The robot's swing axis is hollow: cables rise through its middle while gears turn in grease around them. We need the fixed liner that keeps the two apart. Heights count upward from the machined underside of the base's deck.

- Deck: bored Ø70 H7 from 0 to 27 mm, with four M6 threads on a 90 mm circle in its underside. The liner is fitted from below.
- Turning gears: leave a Ø75 way above the deck.
- Lip seal, 70 × 90 × 10: sits in the turret at 178 to 188 mm and turns round the liner at up to 150°/s.
- Inside: a 32 mm harness that twists by half a turn each way. A rubber grommet made for a 62 mm bore shuts the top.

The liner carries no load but the harness's drag. 150 a year.

One piece has to locate in the deck, clear the gears and serve as the seal's track, so I turn it from hollow steel bar and zinc plate it. That alone wouldn't do for the seal: turning leaves a fine spiral that pumps grease past the lip, and zinc is soft and wears. So after plating, the top 20 mm is plunge-ground to Ø69.9, which still suits the 70 mm seal, and to Ra 0.2 to 0.8 µm. This takes 0.03 mm off the radius, and so goes through the zinc, which is about 0.01 mm thick. The bare steel is greased when the seal goes on, which also keeps rust off it. Mild steel would be too soft there as well: handbooks ask for at least 30 HRC under a lip, so the bar is 42CrMo4, bought quenched and tempered to that. Below the ground track the outside is Ø69.96: it slides into the Ø70 bore and leaves 2.5 mm to the turning gears. With the grommet's 62 mm bore this leaves a 4 mm wall.

A Ø108 × 8 flange bears on the deck's underside and has four Ø6.6 holes for the M6 screws. It goes on with liquid gasket, laid inside the ring of screws, because grease can creep down the sliding fit. The piece is 200 mm long over all, so it ends 192 mm above the deck face, 4 mm past the seal. The chamfer at its top has to lead the seal's lip on without cutting it. The 1.2 mm at 45° of the other edges would narrow the end only to Ø67.5, where handbooks ask for about Ø66 at 30° or less. So this chamfer is 2 mm deep and 3.5 mm long, which gives Ø65.9 at just under 30°, and it is left free of burrs. It starts at 188.5 mm, still clear of the seal.

The model, in CadQuery:

```python
"""Cable tube. z = 0 is the flange's lower face; the deck's underside, from which the brief counts heights, is z = 8."""

import cadquery as cq

FIT = 0.04  # off the diameter of a spigot or a shaft that slides in
CLEARANCE = {3: 3.4, 4: 4.5, 5: 5.5, 6: 6.6, 8: 9, 10: 11, 12: 13.5, 16: 17.5, 20: 22}

CABLE_TUBE_D, CABLE_TUBE_BORE, CABLE_TUBE_FLANGE = 70, 62, 8
CABLE_TUBE_L = 200
TRACK_D, TRACK_L = 69.9, 20  # the lip seal's track, plunge-ground through the zinc
LIP_LEAD = (2, 3.5)  # depth and length of the chamfer that leads the seal's lip on
FLANGE_D = 108
SCREW_CIRCLE = 90
EDGE = 1.2

flange_r, spigot_r = FLANGE_D / 2, (CABLE_TUBE_D - FIT) / 2
track_r, bore_r = TRACK_D / 2, CABLE_TUBE_BORE / 2

# (radius, height)
CABLE_TUBE = [
    (bore_r + EDGE, 0),
    (flange_r - EDGE, 0),
    (flange_r, EDGE),
    (flange_r, CABLE_TUBE_FLANGE - EDGE),
    (flange_r - EDGE, CABLE_TUBE_FLANGE),
    (spigot_r, CABLE_TUBE_FLANGE),
    (spigot_r, CABLE_TUBE_L - TRACK_L),
    (track_r, CABLE_TUBE_L - TRACK_L),
    (track_r, CABLE_TUBE_L - LIP_LEAD[1]),
    (track_r - LIP_LEAD[0], CABLE_TUBE_L),
    (bore_r + EDGE, CABLE_TUBE_L),
    (bore_r, CABLE_TUBE_L - EDGE),
    (bore_r, EDGE),
]

tube = cq.Workplane("XZ").polyline(CABLE_TUBE).close().revolve(360, (0, 0, 0), (0, 1, 0))

screw_holes = (
    cq.Workplane("XY")
    .polarArray(SCREW_CIRCLE / 2, 45, 360, 4)
    .circle(CLEARANCE[6] / 2)
    .extrude(CABLE_TUBE_FLANGE)
)

result = tube.cut(screw_holes)
```
